The belly of a small quadcopter closes the hull from below and carries the battery. Datum: centre plane, y aft, z from the ground.

- Hull rim at z 7.4, from y −32 to 50; 37.6 wide, and 61 at two tail lugs. Inner faces of the hull's walls there: x ±17.6 forward of y 20, and ±15.8 aft of it, where the leaf springs press the walls inward. Pilot holes for 1.7 mm screws: (±14.2, −26.5), (±24.5, 35).
- At the latter, 10 mm arm eyes turn on 3.8 mm posts, undersides at z 7.95. Leaf springs, y 25 to 45, stand on you at x ±18.1, z 7.4.
- Battery: 31 wide, underside z 12.8, about 47 g, slides in from the tail. Its sprung barb, 1 deep and 13.4 wide, slopes up toward the nose over 2.4, ends at y 48.4 and must catch.
- Roof screws, heads 3.2, pass through at (±11.6, 43).
- Inside: camera 8.2 square looking down at y 14; compass 8 x 6 at y 44.6; heat spreader 25 x 50 at y 3.6, with an 11 mm square window round the camera, shedding 1.3 W.
- The craft's tail stands on you.

100,000 a year.

I make it a shallow ABS dish, injection moulded, with a 1.2 mm floor at z 5. Everything inside rises from the floor, so the mould needs no slide.

Two rails end at z 12.75, just under the battery. At the tail a 1.2 mm sill stands to the same height, and the barb drops in front of it with 0.6 mm to spare. On the way in the barb's sloping front climbs the sill's rear edge, which is chamfered to ease it, and two gussets back the sill against a pull.

The hinge screws pass through 9 mm pads that carry the arm eyes, with sockets for the ends of the posts. Four cross ribs, level with the rim, carry the leaf springs. All four screw heads are sunk. Thirty-six slots vent the floor; two thirds of them lie under the heat spreader and leave its metal open to the air. Low frames locate camera and compass. Two hollow feet reach the ground at (±16.5, 44).

The part in CadQuery (millimetres):

```python
"""Belly cover."""

import math
import cadquery as cq

WALL = 1.1
RIB = 1.0
DRAFT = 0.8
SEAM = 0.1                          # gap between mouldings that lie side by side
PLAY = 0.3                          # running clearance on a moulded diameter
SCREW_HEAD, SCREW_CLEAR = 3.2, 1.9
SINK_D = 3.8
BELLY_Z = 5.0
KEEL_Z = 7.4
WAIST, TAIL = 19.0, 50.0
CHEST, CHEST_RAKE = [(13, -36.6, 2), (WAIST, -34.5, 0.8)], 4.2
KEEL_TAPER = 0.22
BAY_HALF = 17.4
LUG = [(WAIST - 1, 20.4, 0), (22.8, 23.6, 2), (28.7, 30.5, 12), (30.7, 38.5, 9), (28.4, 44.5, 8), (22, TAIL + 0.2, 7)]
SHELL_BOSSES = [(-11.6, 43), (11.6, 43)]
BELLY_BOSSES = [(-14.2, -26.5), (14.2, -26.5)]
BELLY_BEVEL, BELLY_T, SILL_LEAD = 1.3, 1.2, 0.7
BELLY_FLOOR = BELLY_Z + BELLY_T
RAIL_X, RAIL_END, FEET = 13.5, 39.5, [(-16.5, 44), (16.5, 44)]
VENTS = [(x, y) for x in (-7.5, -4.5, -1.5, 1.5, 4.5, 7.5) for y in (-25.6, -15.5, -7.5, 0.5, 24.5, 32.8)]
DOWN_CAMERA_Y, DOWN_CAMERA_FRAME = 14.0, 5.3
COMPASS = (8.0, 6.0, 0.8)
COMPASS_Y = 44.6
PAD_D, PAD_H = 9.0, 0.55            # the pad that an eye turns on
REAR_HINGE = (24.5, 35.0, KEEL_Z + PAD_H)
POST_D = 3.8
LEAF_SPAN = 18.6
PACK_HALF = 15.5
PACK_FRONT = -24.3
PACK_Z = 12.8
PACK_PLAY = PLAY / 2
LATCH_HALF = 7.2


def lean(height, angle=DRAFT):
    return abs(height) * math.tan(math.radians(angle))


def both_sides(half):
    return half + [(-x, y, r) for x, y, r in reversed(half) if x]


def corner(points, k):
    """A corner of an outline, with the directions into it and out of it."""
    before, p, after = [cq.Vector(*points[i % len(points)][:2]) for i in (k - 1, k, k + 1)]
    return p, (p - before).normalized(), (after - p).normalized()


def inset(points, d):
    """An anticlockwise outline, moved inward by d."""
    moved = []
    for k, (_, _, r) in enumerate(points):
        p, a, b = corner(points, k)
        p += cq.Vector(-a.y - b.y, a.x + b.x) * (d / (1 + a.dot(b)))
        moved.append((p.x, p.y, r and max(r - math.copysign(1, a.cross(b).z) * d, 0.25)))
    return moved


def outline(points, z):
    """The wire of an outline of lines and rounded corners."""
    bends = []
    for k, (_, _, r) in enumerate(points):
        p, a, b = corner(points, k)
        reach = r * math.tan(a.getAngle(b) / 2)
        bends.append((p - a * reach, p + b * reach, r))
    last = bends[-1][1]
    wire = cq.Workplane("XY", origin=(0, 0, z)).moveTo(last.x, last.y)
    for start, end, r in bends:
        wire = wire.lineTo(start.x, start.y)
        if r:
            wire = wire.tangentArcPoint((end.x, end.y), relative=False)
    return wire.close().val()


def block(x0, x1, y0, y1, z0, z1, angle=0):
    """A block that has this outline at z0; with an angle it narrows toward z1."""
    return (
        cq.Workplane("XY", origin=((x0 + x1) / 2, (y0 + y1) / 2, z0))
        .rect(abs(x1 - x0), abs(y1 - y0))
        .extrude(z1 - z0, taper=angle)
    )


def pins(spots, d, z0, z1, angle=0.0):
    """Bosses or holes of diameter d at z0; with an angle they widen toward z1."""
    centres = cq.Workplane("XY", origin=(0, 0, z0)).pushPoints(spots)
    if not angle:
        return centres.circle(d / 2).extrude(z1 - z0)
    cone = cq.Solid.makeCone(
        d / 2, d / 2 + lean(z1 - z0, angle), abs(z1 - z0), cq.Vector(0, 0, 0), cq.Vector(0, 0, z1 - z0)
    )
    return centres.eachpoint(lambda loc: cone.moved(loc), True, True)


def belly_plan():
    chest = [(x - KEEL_TAPER, y + CHEST_RAKE, r and 2.8) for x, y, r in CHEST]
    return both_sides(chest + [(WAIST - KEEL_TAPER, LUG[0][1] + 0.5, 0)] + [(x, y, max(r, 2.8)) for x, y, r in LUG[1:]])


def belly_dish(depth=0.0):
    lower = inset(belly_plan(), depth + BELLY_BEVEL * (1 - depth / (KEEL_Z - BELLY_Z)))
    upper = inset(belly_plan(), depth)
    return cq.Workplane(obj=cq.Solid.makeLoft([outline(lower, BELLY_Z + depth), outline(upper, KEEL_Z)], True))


def floor_pocket(half_x, half_y, y, height):
    """A frame on the belly's floor that a module is glued into."""
    return (
        cq.Workplane("XY", origin=(0, y, BELLY_FLOOR))
        .rect(2 * (half_x + WALL), 2 * (half_y + WALL))
        .rect(2 * half_x, 2 * half_y)
        .extrude(height)
    )


hinges = [(s * REAR_HINGE[0], REAR_HINGE[1]) for s in (-1, 1)]
rail_top, end = PACK_Z - 0.05, LUG[-1][1]
guard, keepers = PACK_HALF + PACK_PLAY + 0.1, (REAR_HINGE[1] - LEAF_SPAN / 2 + 1.5, RAIL_END - 0.6)

ribs = pins(hinges, PAD_D, BELLY_Z, KEEL_Z).union(pins(BELLY_BOSSES, SINK_D + 2 * RIB, BELLY_Z, KEEL_Z))
for side in (-1, 1):
    ribs = ribs.union(block(side * (RAIL_X - 0.6), side * (RAIL_X + 0.6), PACK_FRONT + 1, RAIL_END, BELLY_Z, KEEL_Z))
    ribs = ribs.union(block(side * (BAY_HALF - RIB), side * WAIST, -20, 10, BELLY_Z, KEEL_Z))
    for y in keepers:               # the leaf spring stands on them, and they back the foot of the hull's wall beside the battery
        ribs = ribs.union(block(side * RAIL_X, side * (WAIST - 0.1), y - 0.6, y + 0.6, BELLY_Z, KEEL_Z))
ribs = ribs.intersect(belly_dish(WALL / 2))

# the battery's barb catches in front of the sill
sill_back = end - lean(rail_top - KEEL_Z, 0.55)
sill_lead = (
    cq.Workplane("YZ")
    .polyline([
        (sill_back - (SILL_LEAD - 0.2), rail_top),
        (sill_back + lean(SILL_LEAD, 0.55), rail_top - SILL_LEAD),
        (end + 1, rail_top - SILL_LEAD),
        (end + 1, rail_top),
    ])
    .close()
    .extrude(guard, both=True)
)
sill = block(-guard + 0.1, guard - 0.1, end - BELLY_T, end, KEEL_Z, rail_top, angle=0.55).cut(sill_lead)

part = belly_dish().cut(belly_dish(BELLY_T)).union(ribs).union(sill)

# pads for the eyes, and sockets for the posts' ends
part = part.union(pins(hinges, PAD_D, KEEL_Z, REAR_HINGE[2]))
part = part.cut(pins(hinges, POST_D, KEEL_Z, REAR_HINGE[2], angle=10))

for side in (-1, 1):
    part = part.union(
        block(side * (RAIL_X - 0.6), side * (RAIL_X + 0.6), PACK_FRONT + 1, RAIL_END, KEEL_Z, rail_top, angle=DRAFT)
    )
    part = part.union(block(side * (BAY_HALF - RIB), side * (BAY_HALF + 0.1), -20, 10, KEEL_Z, KEEL_Z + 1.4))
    for y in keepers:
        part = part.union(
            cq.Workplane("XZ", origin=(0, y, 0))
            .polyline([
                (side * RAIL_X, KEEL_Z),
                (side * guard, KEEL_Z),
                (side * guard, KEEL_Z + 1),
                (side * (guard - 0.4), KEEL_Z + 1.6),
                (side * RAIL_X, KEEL_Z + 1.6),
            ])
            .close()
            .extrude(0.5, both=True)
        )
    part = part.union(
        cq.Workplane("YZ", origin=(side * LATCH_HALF, 0, 0))
        .polyline([
            (end - 4, BELLY_FLOOR),
            (end - BELLY_T + 0.3, BELLY_FLOOR),
            (end - BELLY_T + 0.3, PACK_Z - 1.8),
        ])
        .close()
        .extrude(RIB / 2, both=True)
    )

part = part.union(pins(FEET, 3.8, 0, BELLY_Z + 0.5, angle=6))
part = part.cut(pins(FEET, 1.9, WALL, KEEL_Z, angle=6))
part = part.cut(pins(hinges + BELLY_BOSSES, SINK_D, BELLY_Z - 1, KEEL_Z - RIB))
part = part.cut(pins(hinges + BELLY_BOSSES, SCREW_CLEAR, BELLY_Z, KEEL_Z))
part = part.cut(pins(SHELL_BOSSES, SCREW_HEAD + 0.4, BELLY_Z, KEEL_Z))       # the driver reaches the top shell's screws through the empty bay
part = part.cut(
    cq.Workplane("XY", origin=(0, 0, BELLY_Z)).pushPoints(VENTS).slot2D(6.5, 1.4, 90).extrude(BELLY_T)
)
part = part.union(floor_pocket(DOWN_CAMERA_FRAME - WALL, DOWN_CAMERA_FRAME - WALL, DOWN_CAMERA_Y, 2.5))
part = part.union(floor_pocket(COMPASS[0] / 2 + SEAM, COMPASS[1] / 2 + SEAM, COMPASS_Y, COMPASS[2]))
part = part.cut(pins([(0, DOWN_CAMERA_Y)], 5.3, BELLY_FLOOR, BELLY_Z, angle=20))

result = part
```
